A servo's output horn must turn a steel pinion shaft with up to 44 N m in both directions and without knocking. The horn is 48 mm across, with six M4 threads on a 40 mm circle and a centring pilot 17 mm in diameter and 3 mm high; the shaft's end is a hexagon 17.12 mm across flats that starts with a chamfer 3.5 mm from the horn's face and is full from 4.9 mm, and a bearing sits on the shaft from 12 mm. The fixed housing around leaves 49 mm diameter up to 10 mm from the horn and 33 mm beyond, no pressing force may reach the servo during assembly, and four couplings are needed a year.

To stop knocking, the shaft's hexagon must be tight. The bore is broached 17.1 mm across flats, 0.02 mm under the shaft. The part is aluminium, which grows readily when warmed, so it slips over the hexagon and then grips without a press.

It is turned from 7075-T6. A 48 x 5 mm disc matches the horn and takes six screws. A 30 mm boss carries the bore to 11.5 mm, half a millimetre short of the bearing. That gives 6.6 mm of grip on the full hexagon; at 44 N m the loaded halves of the flats see a mean of about 91 MPa, well within this alloy.

The same bore fits over the 17 mm pilot with 0.1 mm to spare, so no separate recess is needed. The boss leaves 5 mm of wall at the hexagon's corners and clears the M4 heads by about 1 mm.

The model, in CadQuery:

```python
"""Pinion flange."""

import math
import cadquery as cq

CLEAR = {2.5: 2.9, 3: 3.4, 4: 4.5, 5: 5.5, 6: 6.6}
HEX_BORE = 17.1
L_HORN_D = 48
L_CIRCLE = 40  # of the six M4 threads in the horn
PINION_FLANGE, FLANGE_DISC, FLANGE_BOSS_D = 11.5, 5, 30


flange = (
    cq.Workplane("XY")
    .circle(L_HORN_D / 2)
    .extrude(FLANGE_DISC)
    .faces(">Z")
    .workplane()
    .circle(FLANGE_BOSS_D / 2)
    .extrude(PINION_FLANGE - FLANGE_DISC)
    .faces(">Z")
    .workplane()
    .polygon(6, HEX_BORE / math.cos(math.pi / 6))
    .cutThruAll()
    .faces(">Z")
    .workplane()
    .polarArray(L_CIRCLE / 2, 0, 360, 6)
    .hole(CLEAR[4])
)

result = flange
```
